Design a propeller guard for one corner of a 370 g quadcopter. Datum: the rotor's axis, x outward along the arm, z from the ground.

The propeller sweeps 85.1 mm radius. Its blades' lowest points are z = 59.9 near 30 mm radius and z = 63.3 at the tips. Below it is a round pod with a bead of 16.0 mm radius from z = 46 to 48; the pod is 15.2 mm in radius under the bead and 15.3 mm above it. A peg of 2.6 mm radius stands on the pod at x = 16, from z = 43 to 53.8. The arm, about 20 mm wide, leaves on the -x side.

A flat wall met within 70 degrees of the x axis must touch the guard at least 10 mm before the blades. A level bump of 10 N must not lift it into them. The owner fits and removes it by hand, with the propeller off. Keep it light, since it costs flight time. We use 200,000 a year.

Hand fitting and bumps ask for a tough plastic that flexes, so the guard is moulded in polypropylene. An open ring, with its gap toward the arm, spreads over the pod. Its lip rests on the bead, and four barbs hook 0.5 mm under it. A hole round the peg stops it turning.

The rim has 99.5 mm nominal radius, about 14 mm beyond the blades, and keeps it over some 120 degrees. A wall met 70 degrees from the x axis still finds 13 mm. A full ring would add about 6 g.

Three spokes climb from the ring to the rim, under the disc. A flat spoke would bend upward easily, so each is an inverted tee: a 2 mm flange with a 2.2 mm web. It is 9.2 mm deep near the ring, where bending is greatest, and 4.2 mm near the rim. A little over 5 mm remains to the blades.

I estimate 3.3 mm of lift at 10 N, still to be tested. A hard crash can still close the gap.

The model, in build123d:

```python
"""Guard. The spokes are inverted tees, deepest near the ring, so that a bump doesn't lift them into the blades."""

import math
from build123d import *

POD_SEAM = 48
POD_BEAD = (16, 46, POD_SEAM)  # the guard snaps over this bead
TIP_X, TIP_R = 16, 2.6
GUARD_R, GUARD_RIM_W = 99.5, 4.6
GUARD_RING = (16.1, 19.3, 44, 50.6)  # inner and outer radius, underside, top
GUARD_MOUTH = 133  # the ring's ends, degrees from the middle spoke
GUARD_NOTCH_R = 0.6
GUARD_SPOKE_ANGLE, GUARD_SPOKE_OFFSET, GUARD_SPOKE_W, GUARD_MIDDLE_W = 61.6, 4.2, 5, 4.4
GUARD_SPOKE_Z, GUARD_SPOKE_T = 44.2, 2
GUARD_WEB = (2.2, 9.2, 4.2)  # a web on each spoke: its width, and the spoke's depth with it near the ring and near the rim
GUARD_RIM_Z = (53.6, 57.8)
GUARD_FLAT = 12  # the spokes level out this far inside the rim
GUARD_BARBS, GUARD_BARB_ARC, GUARD_BARB, GUARD_BARB_LEAD = (-112, -40, 40, 112), 18, 0.65, 26


def slope(degrees):
    return math.tan(math.radians(degrees))


def polar(radius, degrees):
    return radius * math.cos(math.radians(degrees)), radius * math.sin(math.radians(degrees))


def oblong(x0, x1, y0, y1, radius=0):
    return [(x0, y0, radius), (x1, y0, radius), (x1, y1, radius), (x0, y1, radius)]


def corners(points):
    """For each corner of an outline: its place, the ways to both neighbours, its mitre (inward, for a wall of 1) and the tangent of half its turn."""
    spots = [Vector(p[0], p[1]) for p in points]
    around = list(zip(spots[-1:] + spots[:-1], spots, spots[1:] + spots[:1]))
    sense = math.copysign(1, sum(b.cross(c).Z for _, b, c in around))
    for a, b, c in around:
        come, go = (b - a).normalized(), (c - b).normalized()
        spread = 1 + come.dot(go)
        yield b, a - b, c - b, Vector(-come.Y - go.Y, come.X + go.X) * (sense / spread), sense * come.cross(go).Z / spread


def shrunk(points, by):
    """An outline (x, y, corner radius) moved inward."""
    return [(*tuple(b + mitre * by)[:2], p[2] and max(p[2] - math.copysign(1, turn) * by, 0.15)) for p, (b, _, _, mitre, turn) in zip(points, corners(points))]


def outline(points, z=0, blended=False):
    """A closed wire. A corner's third number is its radius, or the length of its blend."""
    ends, bends = [], []
    for p, (b, back, on, _, turn) in zip(points, corners(points)):
        b += Vector(0, 0, z)
        reach = min(p[2] * (1 if blended else abs(turn)), 0.48 * back.length, 0.48 * on.length)
        start, end = b + back.normalized() * reach, b + on.normalized() * reach
        ends.append((start, end))
        bends.append([] if not reach else [Edge.make_bezier(start, b, end) if blended else Edge.make_tangent_arc(start, -back, end)])
    return Wire([e for k, bend in enumerate(bends) for e in (*bend, Edge.make_line(ends[k][1], ends[(k + 1) % len(ends)][0]))])


def prism(points, z0, z1, draft=0.6, inset=0, datum=None, plane=Plane.XY):
    """An outline drawn from z0 to z1, narrowing by its draft; it has its true size at datum (z0 if none is given)."""
    datum, way = z0 if datum is None else datum, math.copysign(slope(draft), z1 - z0 if draft > 0 else z0 - z1)
    return plane.location * Solid.make_loft([outline(shrunk(points, inset + (z - datum) * way), z) for z in (z0, z1)], ruled=True)


def post(x, y, z0, z1, radius, draft=0.6):
    """A round boss or core pin with that radius at z0, growing toward z1."""
    plane = Plane((x, y, z0), x_dir=(1, 0, 0), z_dir=(0, 0, z1 - z0))
    return Solid.make_cone(radius, radius + abs(z1 - z0) * slope(draft), abs(z1 - z0), plane) if draft else Solid.make_cylinder(radius, abs(z1 - z0), plane)


def block(x0, x1, y0, y1, z0, z1):
    return Solid.make_box(abs(x1 - x0), abs(y1 - y0), abs(z1 - z0), Plane((min(x0, x1), min(y0, y1), min(z0, z1))))


def turned(points, arc=360):
    """A profile (radius, z, corner radius) revolved about z."""
    return Solid.revolve(Face(Plane.XZ.location * outline(points)), arc, Axis.Z)


def guard_level(radius):
    """The underside of the spokes, which climb from the ring to the rim."""
    return GUARD_SPOKE_Z + (GUARD_RIM_Z[0] - GUARD_SPOKE_Z) * min(max((radius - GUARD_RING[1]) / (GUARD_R - GUARD_FLAT - GUARD_RING[1]), 0), 1)


def guard_sector(profile, middle, arc):
    return turned(profile, arc).rotate(Axis.Z, middle - arc / 2)


inner, outer, low, high = GUARD_RING
_, bead_low, bead_high = POD_BEAD
rim_low, rim_high = GUARD_RIM_Z
edge = lambda offset, length: Vector(polar(length, GUARD_SPOKE_ANGLE)) + Vector(polar(offset, GUARD_SPOKE_ANGLE + 90))
flank, lining = GUARD_SPOKE_OFFSET + GUARD_SPOKE_W / 2, GUARD_SPOKE_OFFSET - GUARD_SPOKE_W / 2
flip = lambda p: Vector(p.X, -p.Y)
with BuildSketch() as fan:
    Circle(GUARD_R)
    Polygon(flip(edge(flank, 0)), flip(edge(flank, 250)), edge(flank, 250), edge(flank, 0), align=None, mode=Mode.INTERSECT)
    fillet(fan.vertices().group_by(Axis.X)[-1], 8)
with BuildSketch() as window:
    Circle(GUARD_R - GUARD_RIM_W)
    Polygon((0, GUARD_MIDDLE_W / 2 + 0.3), (250, GUARD_MIDDLE_W / 2 - 0.6), edge(lining, 250), edge(lining, 3), align=None, mode=Mode.INTERSECT)
    Circle(outer + 0.3, mode=Mode.SUBTRACT)
    fillet(window.vertices().filter_by(lambda v: math.hypot(v.X, v.Y) > 50), 8)
    fillet(window.vertices().filter_by(lambda v: math.hypot(v.X, v.Y) < 50), 2.5)
knee = GUARD_R - GUARD_FLAT
section = [(outer - 1.5, GUARD_SPOKE_Z, 0), (outer, GUARD_SPOKE_Z, 0), (knee, rim_low, 0), (GUARD_R + 1, rim_low, 0), (GUARD_R + 1, rim_high - 2.2, 0), (GUARD_R - 1.8, rim_high, 1), (GUARD_R - GUARD_RIM_W - 1, rim_high, 3), (knee - 3, guard_level(knee - 3) + GUARD_SPOKE_T, 10), (outer + 7, guard_level(outer + 7) + GUARD_SPOKE_T, 6), (outer, high - 0.7, 0), (outer - 1.5, high - 0.7, 0)]
web_w, root_t, tip_t = GUARD_WEB
ridge = [(outer - 1, GUARD_SPOKE_Z + 1, 0), (knee, rim_low + 1, 0), (knee + 8, rim_low + 1, 0), (knee + 8, rim_high - 0.1, 0), (knee - 6, guard_level(knee - 6) + tip_t, 20), (outer + 4, guard_level(outer + 4) + root_t, 5), (outer - 1, high - 0.1, 0)]
web = prism(oblong(10, GUARD_R, -web_w / 2, web_w / 2), rim_high + 1, low, -1, datum=high + 3)
webs = [web & turned(ridge).rotate(Axis.Z, 180), *((Rot(0, 0, side * GUARD_SPOKE_ANGLE) * Pos(0, side * GUARD_SPOKE_OFFSET, 0) * web) & turned(ridge).rotate(Axis.Z, 180) for side in (1, -1))]
with BuildPart() as guard:
    extrude(fan.sketch.moved(Pos(0, 0, low)), 15, dir=(0, 0, 1), taper=1.5)
    opening = extrude(window.sketch.moved(Pos(0, 0, rim_high + 1)), 15, dir=(0, 0, -1), taper=1.5, mode=Mode.PRIVATE)
    add([opening, opening.mirror(Plane.XZ)], mode=Mode.SUBTRACT)
    add(turned(section).rotate(Axis.Z, 180), mode=Mode.INTERSECT)
    add(webs)
    # The open ring: its lip rests on the pod's bead, and four barbs snap under it
    add(turned([(inner + 0.05, low, 0), (outer, low, 0), (outer - 0.15, high, 0.6), (inner - 0.6, high, 0), (inner - 0.6, bead_high, 0), (inner, bead_high, 0)], 2 * GUARD_MOUTH).rotate(Axis.Z, -GUARD_MOUTH))
    gap = [(inner - 1, low - 1, 0), (inner + 0.08, low - 1, 0), (inner + 0.2, high + 1, 0), (inner - 1, high + 1, 0)]
    add([guard_sector(gap, a, GUARD_BARB_ARC + 4) for a in GUARD_BARBS], mode=Mode.SUBTRACT)
    barb = [(inner + 0.3, low, 0), (inner + 0.3, bead_low - 0.2, 0), (inner - GUARD_BARB, bead_low - 0.2, 0), (inner - GUARD_BARB, low + GUARD_BARB / slope(GUARD_BARB_LEAD), 0), (inner, low, 0)]
    add([guard_sector(barb, a, GUARD_BARB_ARC) for a in GUARD_BARBS])
    add([post(*polar((inner + outer) / 2, side * GUARD_MOUTH), low - 1, high + 1, GUARD_NOTCH_R) for side in (1, -1)], mode=Mode.SUBTRACT)
    add(post(TIP_X + 0.9, 0, high - 0.4, low + 0.4, 3.6, 1) & block(inner + 0.6, 30, -9, 9, 40, 60))
    add(post(TIP_X, 0, high + 1, low - 1, TIP_R + 0.2), mode=Mode.SUBTRACT)

result = guard.part
```
